Free-running wheel for a pool robot

- Runs on a 14 mm stainless axle, 51 mm above the pool floor, wetted by pool water.
- Datum: axle axis, with z outward from the tyre's inner edge.
- Sideways it is held between a boss face at z -9 (further in on the steered axle) and a 22 mm washer at z 21.5. The screw head on the washer is 9.5 mm across and reaches z 27.7.
- The tyre has room from z -2 to 40.
- A trim disc of 41 mm radius, with three notches, snaps on. Its feet rest at z 28.5. Three hooks, 4.2 mm wide, stand at 32.3 mm radius, 120 degrees apart, and catch 2.3 mm behind that face.
- A 31 mm cap under the disc covers the screw.
- Load: up to 60 N in air, when two wheels carry the full robot. No drive torque.
- Must grip smooth tiles and liner.
- 200,000 a year.

The axle height fixes the diameter at 102 mm. The load is light. It acts at z 17, and the bore widens both ways from z 7, so only its outer 14 mm bears: 60 N over 14 × 14 mm is about 0.3 MPa on average. A plain bore in moulded PP carries that, with water as lubricant and no bearing to buy.

The bore is 14.3 mm at its tightest and widens towards both ends, so it can be cored from both sides. The hub runs from z -8.5 to 21, which leaves at least 1 mm of total side play.

The tyre is 36 mm wide and hollow behind, with six spokes between hub and rim, 1.8 mm thick at the web and 1.4 mm at their free edge. Its crown lies at z 17, where the mould parts, so the tread draws both ways. Grooves 1.1 mm deep give the tread its edges; the grip of PP on smooth tiles is to be tested.

A 2.3 mm web carries the trim disc and has three windows for the hooks. The well in its middle clears the screw head.

The part in CadQuery (millimetres):

```python
"""Wheel."""

import math
import cadquery as cq

WALL = 2.5
DRAFT = 1.0  # degrees
LEAST_DRAFT = 0.6  # on ribs, bosses, bores and deep walls
LEAD_IN = 0.5
WHEEL_D = 102
WHEEL_W = 36
TREADS, TREAD_MID, TREAD_DEPTH = 24, WHEEL_W / 2 - 1, 1.1
DISC_R = 41
LUG_R = 32.3
LUGS = (0, 120, 240)
WEB_Z, HUB_D, HUB_START, HUB_END, HUB_WELL_D = 28.5, 20, -8.5, 21, 27
LUG_RECESS, LUG_RECESS_DEPTH = [(34.3, 2.2, 1), (44.5, 7.6, 0.8)], 0.9
AXLE_D = 14


def slope(degrees):
    return math.tan(math.radians(degrees))


def wedge(corners, grow=0.0):
    """A sketch symmetric about X through two corners (x, y, radius), moved outward by grow."""
    (x0, y0, r0), (x1, y1, r1) = corners
    k = (y1 - y0) / (x1 - x0)
    s = math.hypot(1, k)
    x0, y0 = x0 - grow, y0 + grow * (s - k)
    x1, y1 = x1 + grow, y1 + grow * (s + k)
    sketch = cq.Sketch().polygon([(x0, -y0), (x1, -y1), (x1, y1), (x0, y0), (x0, -y0)])
    if r0:
        sketch = sketch.vertices("<X").fillet(max(r0 + grow, 0.2)).reset()
    if r1:
        sketch = sketch.vertices(">X").fillet(max(r1 + grow, 0.2)).reset()
    return sketch


def drawn(corners, a, b, grow=0.0, draft=DRAFT):
    """A wedge that narrows from a toward b by its draft."""
    foot = wedge(corners, grow).moved(cq.Location((0, 0, a)))
    top = wedge(corners, grow - abs(b - a) * slope(draft)).moved(cq.Location((0, 0, b)))
    return cq.Workplane("XY").placeSketch(foot, top).loft(ruled=True)


def rod(d, a, b, draft=DRAFT):
    """A round rod on the axle that narrows from a toward b by its draft."""
    length = abs(b - a)
    return cq.Workplane(
        obj=cq.Solid.makeCone(
            d / 2,
            d / 2 - length * slope(draft),
            length,
            cq.Vector(0, 0, a),
            cq.Vector(0, 0, math.copysign(1, b - a)),
        )
    )


def turned(points):
    """The solid of revolution about Z through corners (radius, z)."""
    return cq.Workplane("XZ").polyline(points).close().revolve(360, (0, 0, 0), (0, 1, 0))


def around(shape, angles):
    return cq.Workplane("XY").newObject(
        [shape.val().rotate(cq.Vector(0, 0, 0), cq.Vector(0, 0, 1), a) for a in angles]
    )


def dish(grow, a, b):
    """The three-notched outline of the wheel's disc, from a to b along the axle."""
    over = (b - a) * 0.1
    notch = drawn([(LUG_R, 3.2, 2), (48, 12, 0)], b + over, a - over, -grow)
    return rod(2 * (DISC_R + 0.3 + grow), a, b).cut(around(notch, LUGS))


r, bore = WHEEL_D / 2, AXLE_D / 2


def crown(d):
    return [
        (r - 1.9 - d, 1.2),
        (r - 0.5 - d, 7.5),
        (r - d, TREAD_MID),
        (r - 0.5 - d, 26),
        (r - 1.6 - d, 32.5),
    ]


wheel = turned([(0, 0), (r - 3.1, 0), *crown(0), (r - 4.3, WHEEL_W), (0, WHEEL_W)])
wheel = wheel.edges(">Z").fillet(1.5)

# Tread grooves
groove_side = [(2.2, -21), (1.9, -5), (0.85, -4), (0.7, 0), (0.85, 4), (1.9, 5), (2.2, 21)]
under_tread = turned([(0, -5), (r - 3, -5), *crown(TREAD_DEPTH), (r - 3.3, 42), (0, 42)])
groove = (
    cq.Workplane("YZ", origin=(40, 0, TREAD_MID))
    .polyline(groove_side + [(-y, z) for y, z in reversed(groove_side)])
    .close()
    .extrude(15)
    .cut(under_tread)
)
wheel = wheel.cut(around(groove, [(i + 0.5) * 360 / TREADS for i in range(TREADS)]))

# Disc, hub well and lug recesses
wheel = wheel.cut(dish(0, WHEEL_W + 1, WEB_Z)).cut(rod(HUB_WELL_D, WEB_Z + 1, HUB_END))
recess = drawn(LUG_RECESS, WHEEL_W + 0.1, WHEEL_W - LUG_RECESS_DEPTH, draft=10)
wheel = wheel.cut(around(recess, LUGS))

# Hollow, hub and spokes
hollow = (
    rod(2 * (r - 4.3), -1, WHEEL_W - WALL, LEAST_DRAFT)
    .cut(dish(2.1, WHEEL_W, WEB_Z - 2.3))
    .cut(rod(HUB_WELL_D + 4.5, WEB_Z, HUB_END - 2.3))
)
wheel = wheel.cut(hollow).union(rod(HUB_D, HUB_END - 1, HUB_START, LEAST_DRAFT))

spoke_foot, spoke_top = WHEEL_W - 1.5, 6
spoke_length = r - 3.6 - 9
narrowing = 2 * (spoke_foot - spoke_top) * slope(LEAST_DRAFT)
spoke = (
    cq.Workplane("XY", origin=(9 + spoke_length / 2, 0, spoke_foot))
    .rect(spoke_length, 2)
    .workplane(offset=spoke_top - spoke_foot)
    .rect(spoke_length - narrowing, 2 - narrowing)
    .loft(ruled=True)
    .cut(cq.Workplane("XY", origin=(0, 0, HUB_END - 1)).circle(HUB_WELL_D / 2 + 1).extrude(41 - HUB_END))
    .cut(cq.Workplane("XY", origin=(0, 0, WEB_Z - 1)).circle(DISC_R + 1.3).extrude(41 - WEB_Z))
)
wheel = wheel.union(around(spoke, range(30, 360, 60)))

# The bore widens toward both ends.
mouth_in, mouth_out = HUB_START - LEAD_IN, HUB_END + 1
wheel = wheel.cut(
    turned(
        [
            (0, mouth_in),
            (bore + 1, mouth_in),
            (bore + 0.3, HUB_START + LEAD_IN),
            (bore + 0.15, 7),
            (bore + 0.3, mouth_out),
            (0, mouth_out),
        ]
    )
)

# Windows for the disc's hooks
window = cq.Workplane("XY", origin=(LUG_R - 3.6, 0, 20)).box(
    3.5, 6, WEB_Z + 0.5 - 20, centered=(False, True, False)
)
wheel = wheel.cut(around(window, LUGS))

result = wheel
```
